Under the instrument floor of a survey boat, a cross member has to carry the floor on the vee-shaped hull. Its share of the load is about 65 N. Any water that gets in must be able to run aft along the keel, past this member.

Sizes are in mm: x aft from the bow, y from the centre line, z up from the hull's top edge. The member's front face is at x 320. There the hull's inside is at z −114 on the centre line, −111 at y ±25, and rises straight from there to −96 at y ±92. The floor's underside is at z −78, and it rests on the member from y 56 to 70 on each side. Side panels stand at y ±92 to ±95, each with a slot 3.2 wide and 8.2 high, centred on z −86. All of it is glued. One per boat, 200 a year.

With about 33 N on each side of an upright panel that stands on the hull, strength decides nothing; 3 mm ABS suits the 3.2 mm slots and bonds to the hull. A laser cuts the vee straight from flat sheet.

The lower edge lies on the hull from side to side, so the load goes into the skin along a line and not at points. The top is straight at z −78 and gives the floor plate a glued seat. One tab on each side, 8 mm high, enters the side panel and sets the member's height before the glue.

At the keel I cut a half round of 10 mm radius. It sits at the lowest point, so no puddle stays in front of the member, and 26 mm of panel is left above it.

The part in build123d (millimetres):

```python
"""First frame, drawn flat: its x is the boat's y, its y is the boat's z, and its z runs aft from the front face, at the boat's x 320."""

import functools
import math
from build123d import *

WALL = 2.5
BLEND = 4  # the usual small radius on the shells
SIDES = (-1, 1)  # port, starboard
BOTTOM = (Align.CENTER, Align.CENTER, Align.MIN)
HULL_TOP, HULL_FOOT, HULL_DEEP = (28, 480, 172, 0.54, 0.61), (132, 660, 166, 0.42, 0.58), 145
TRANSOM, TRANSOM_RAKE, TRANSOM_RADIUS = 981, 2, 8
KEEL_Z, DEADRISE, KEEL_RADIUS, CHINE_RADIUS = -130, 12.5, 120, 7
FOREFOOT = [(0, -10), (110, -82), (300, -130), (520, KEEL_Z)]  # the keel's curve up to the stem: x, z of its poles
FLOAT_SIDE = [(602, 10), (694, -84), (793, -84), (857, 10)]  # x, z
FLOAT_SECTION = [(120, 10), (120, -89), (233, -63), (245, 10)]  # y, z
BOSS_X, BOSS_LONG, BOSS_WIDE, BOSS_Z, BOSS_DRAFT = 610, 200, 96, -133, 55  # the keel's boss round the transducer
TUB_Y = 92
PANEL = 3
FLOOR = -78
FRAME_X = (320, 420, 506, 666)
FRAME_TAB = -86
TAB_HIGH = 8


def nose_curves(shape, z=0.0):
    nose, shoulder, half, blunt, full = shape
    for side in SIDES:
        Bezier((nose, 0, z), (nose, side * blunt * half, z), (shoulder - full * (shoulder - nose), side * half, z), (shoulder, side * half, z))


def outline(shape, z, end):
    """A closed outline at height z, round in front and square at x = end."""
    shoulder, half = shape[1:3]
    with BuildLine() as line:
        nose_curves(shape, z)
        Polyline((shoulder, half, z), (end, half, z), (end, -half, z), (shoulder, -half, z))
    return line.wire()


def drawn_in(shape, at_nose, at_sides=None):
    return (shape[0] + at_nose, shape[1], shape[2] - (at_nose if at_sides is None else at_sides), *shape[3:])


def mound(foot, z0, crown, z1, inset=0.0, ends=(1040, 1040)):
    """The solid between two outlines, with its sloping sides moved in by inset."""
    nose, sides, end = (inset * math.hypot(1, run / (z1 - z0)) for run in (crown[0] - foot[0], crown[2] - foot[2], ends[1] - ends[0]))
    return Solid.make_loft([outline(drawn_in(shape, nose, sides), z, x - end) for shape, z, x in zip((foot, crown), (z0, z1), ends)], ruled=True)


def creases(part, where=lambda middle: True):
    """The edges at which two faces of part meet at an angle, and whose middle lies where asked."""
    meet = {}
    for face in part.faces():
        for edge in face.edges():
            meet.setdefault(edge, []).append(face)
    return [e for e, f in meet.items() if len(f) == 2 and where(e @ 0.5) and f[0].normal_at(e @ 0.5).get_angle(f[1].normal_at(e @ 0.5)) > 2]


def keel_boss(inset):
    with BuildPart() as boss:
        for rise in (-2, 24):
            grow = rise * math.tan(math.radians(BOSS_DRAFT)) - inset / math.cos(math.radians(BOSS_DRAFT))
            with BuildSketch(Plane((BOSS_X, 0, BOSS_Z + rise))) as lens:
                with BuildLine():
                    for side in SIDES:
                        ThreePointArc((-BOSS_LONG / 2, 0), (0, side * BOSS_WIDE / 2), (BOSS_LONG / 2, 0))
                make_face()
                fillet(lens.vertices(), 16)
                offset(amount=grow)
        loft(ruled=True)
        split(bisect_by=Plane.XY.offset(BOSS_Z + inset))
        fillet(boss.edges().group_by(Axis.Z)[0], 6 - inset)
    return boss.part


def wing_float(inset):
    with BuildPart() as pod:
        for plane, corners, mode in ((Plane.XZ, FLOAT_SIDE, Mode.ADD), (Plane.YZ, FLOAT_SECTION[::-1], Mode.INTERSECT)):
            with BuildSketch(plane):
                Polygon(*corners[:: -1 if plane == Plane.YZ else 1], align=None)
                if inset:
                    offset(amount=-inset)
            extrude(amount=1000, both=True, mode=mode)
        fillet(creases(pod.part, lambda p: p.Z < 0 and p.Y > FLOAT_SECTION[0][0] + 5), 9 - inset)
    return pod.part


@functools.cache
def vee_bottom(inset):
    """All that lies above the bottom: one vee section, carried along the keel."""
    rise = math.radians(DEADRISE)
    keel = Edge.make_bezier(*[(x, 0, z) for x, z in FOREFOOT])

    def section(at):
        apex = inset / math.cos(rise) - KEEL_RADIUS * (1 / math.cos(rise) - 1)
        with BuildSketch(at) as vee:
            Polygon((0, apex), (200, apex + 200 * math.tan(rise)), (200, 190), (-200, 190), (-200, apex + 200 * math.tan(rise)), align=None)
            fillet(vee.vertices().sort_by(Axis.Y)[0], KEEL_RADIUS - inset)
        return vee.sketch.face()

    start = Plane(keel @ 0, x_dir=(0, 1, 0), z_dir=keel % 0)
    path = Wire([keel, Edge.make_line(keel @ 1, (1050, 0, KEEL_Z))])
    return Solid.sweep(section(start), path)


@functools.cache
def hull_skin(inset=0.0):
    """The hull as one solid, from its flange down; inset gives the room inside it."""
    with BuildPart() as skin:
        add(mound(HULL_FOOT, -HULL_DEEP, HULL_TOP, 5, inset))
        add(vee_bottom(inset), mode=Mode.INTERSECT)
        fillet(creases(skin.part, lambda p: p.Z < 0 and p.X < 1000), CHINE_RADIUS - inset)
        split(bisect_by=Plane((TRANSOM, 0, 0)).rotated((0, 90 + TRANSOM_RAKE, 0)).offset(-inset), keep=Keep.BOTTOM)
        fillet(creases(skin.part, lambda p: p.Z < 0), TRANSOM_RADIUS - 2 - inset)
        add([wing_float(inset), wing_float(inset).mirror(Plane.XZ), keel_boss(inset)])
        split(bisect_by=Plane.XY.offset(2), keep=Keep.BOTTOM)
        fillet(creases(skin.part, lambda p: p.Z < 0), BLEND + inset)
        with Locations((500, 0, inset - WALL)):
            Box(1100, 700, 10, align=BOTTOM)
        fillet(creases(skin.part, lambda p: 0 < p.X < 1000 and abs(p.Y) < 300), BLEND - 1 + inset)
    return skin.part


def hull_section(plane):
    """The room in the hull on an upright plane, with z up."""
    return plane.to_local_coords(section(hull_skin(WALL), plane).face())


def cross_panel(x, top, tabs):
    """A panel between the girders, from the bottom up to top, with a tab on each side at the heights tabs."""
    room = hull_section(Plane.YZ.offset(x))
    with BuildSketch() as panel:
        add(room)
        with Locations((0, top)):
            Rectangle(2 * TUB_Y, 200, align=(Align.CENTER, Align.MAX), mode=Mode.INTERSECT)
        with Locations(*[(0, z) for z in tabs]):
            Rectangle(2 * (TUB_Y + PANEL), TAB_HIGH)
    return panel.sketch


k = 0

panel = cross_panel(FRAME_X[k], FLOOR, [FRAME_TAB])
with BuildPart() as frame:
    with BuildSketch():
        add(panel)
        with Locations((0, panel.bounding_box().min.Y)):
            Circle(10, mode=Mode.SUBTRACT)  # limber hole
    extrude(amount=PANEL)

result = frame.part
```
